A robot arm's links are held together by rings of countersunk screws. Something must cover each ring, keep dust and splashes out of the screw heads, and look tidy.

- It lies in a recess 163 mm across and 20 mm wide; the link beside the recess is 166 mm across in two places and 168 mm in the third.
- There are 16 M6 heads in the recess, sunk 0.4 mm below its surface, in a row 11 mm from one edge.
- A fitter must get it off and on again by hand when a joint is changed, over ends up to 170 mm across.
- Hall air from 0 to 50 °C, IP54, and people touching it.
- 1,500 a year, a third in blue and the rest in white.

A closed ring with no fastener is the quickest cover to take off, but it must stretch over 170 mm and return. Silicone does that easily, keeps its elasticity over the temperature range and can be coloured right through.

I mould the bore at 161.4 mm, 1% under the 163 mm recess. That light stretch holds the band down on the metal between the screw heads without making it hard to peel off. It is 20 mm wide, so it fills the recess and its edges cannot creep sideways.

Fitted, its outside is 167 mm. It then stands 0.5 mm proud of the 166 mm links, which gives a fingertip an edge to start from, and lies 0.5 mm below the 168 mm one. That takes a 2 mm wall, so I mould the outside at 165.4 mm. Moulded at 167 mm round the same bore, the wall would be 2.8 mm and the band 168.6 mm across when fitted, 1.3 mm proud of the 166 mm links and 0.3 mm proud of the 168 mm one. The section is a plain rectangle, so a simple compression mould makes it, and both colours use the same mould. The sunk heads leave the inside free of pockets, and the band fits either way round.

CAD program (build123d, mm):

```python
"""Shoulder band."""

from dataclasses import dataclass
from build123d import *

SLIP = 0.04  # spigots and pilots, off the shaft


@dataclass(frozen=True)
class Socket:
    """A link's mouth: the next spigot goes in, clocked by a pin, and is held by radial countersunk screws under a band."""
    od: float
    rim: float  # under the band
    bore: float
    depth: float
    edge: float  # from the mouth to the screws
    screw: int
    length: int
    count: int

    spigot = property(lambda s: s.bore - (0.1 if s.bore > 100 else SLIP))


SHOULDER_SOCKET = Socket(od=166, rim=163, bore=152, depth=20, edge=11, screw=6, length=16, count=16)
BAND_PROUD, BAND_STRETCH = 0.5, 0.01  # a band is drawn as moulded, and stands proud of the link once it is stretched onto the rim


def outline(corners, plane=Plane.XZ):
    """A closed sketch through corners: (u, v), (u, v, chamfer) or (u, v, 0, radius)."""
    with BuildSketch(plane, mode=Mode.PRIVATE) as sketch:
        with BuildLine():
            Polyline(*[corner[:2] for corner in corners], close=True)
        make_face()
        for corner in (corner for corner in corners if len(corner) > 2):
            vertex = sketch.vertices().sort_by_distance((*corner[:2], 0))[0]
            chamfer(vertex, corner[2]) if corner[2] else fillet(vertex, corner[3])
    return sketch.sketch


def ring_profile(bore, outside, low, high, edge=0.0):
    broken = (edge,) if edge else ()
    return [(r / 2, z, *broken) for r, z in ((bore, low), (outside, low), (outside, high), (bore, high))]


def hole_body(hole):
    mouth = (hole.tap or hole.d) / 2
    side = [(mouth, 0)]
    if hole.counterbore:
        side = [(hole.counterbore[0] / 2, 0), (hole.counterbore[0] / 2, hole.counterbore[1]), (mouth, hole.counterbore[1])]
    if hole.countersink:
        side = [(hole.countersink / 2, 0), (mouth, hole.countersink / 2 - mouth)]
    if hole.through:
        side += [(mouth, hole.depth), (0, hole.depth)]
    else:
        side += [(mouth, hole.thread), (hole.d / 2, hole.thread)] if hole.tap else []
        side += [(hole.d / 2, hole.depth), (0, hole.depth + 0.3 * hole.d)]
    section = Face(Wire.make_polygon([(0, 0, 0), *[(r, 0, z) for r, z in side]]))
    return Plane(hole.at, z_dir=hole.along) * Solid.revolve(section, 360, Axis.Z)


def drill(holes):
    add([hole_body(hole) for hole in holes], mode=Mode.SUBTRACT)


def band_profile(socket):
    bore = round(socket.rim * (1 - BAND_STRETCH), 1)
    return ring_profile(bore, bore + socket.od + 2 * BAND_PROUD - socket.rim, -socket.depth, 0)


profile = band_profile(SHOULDER_SOCKET)
holes = ()

with BuildPart() as part:
    revolve(outline(profile), Axis.Z)
    if holes:
        drill(holes)

result = part.part
```
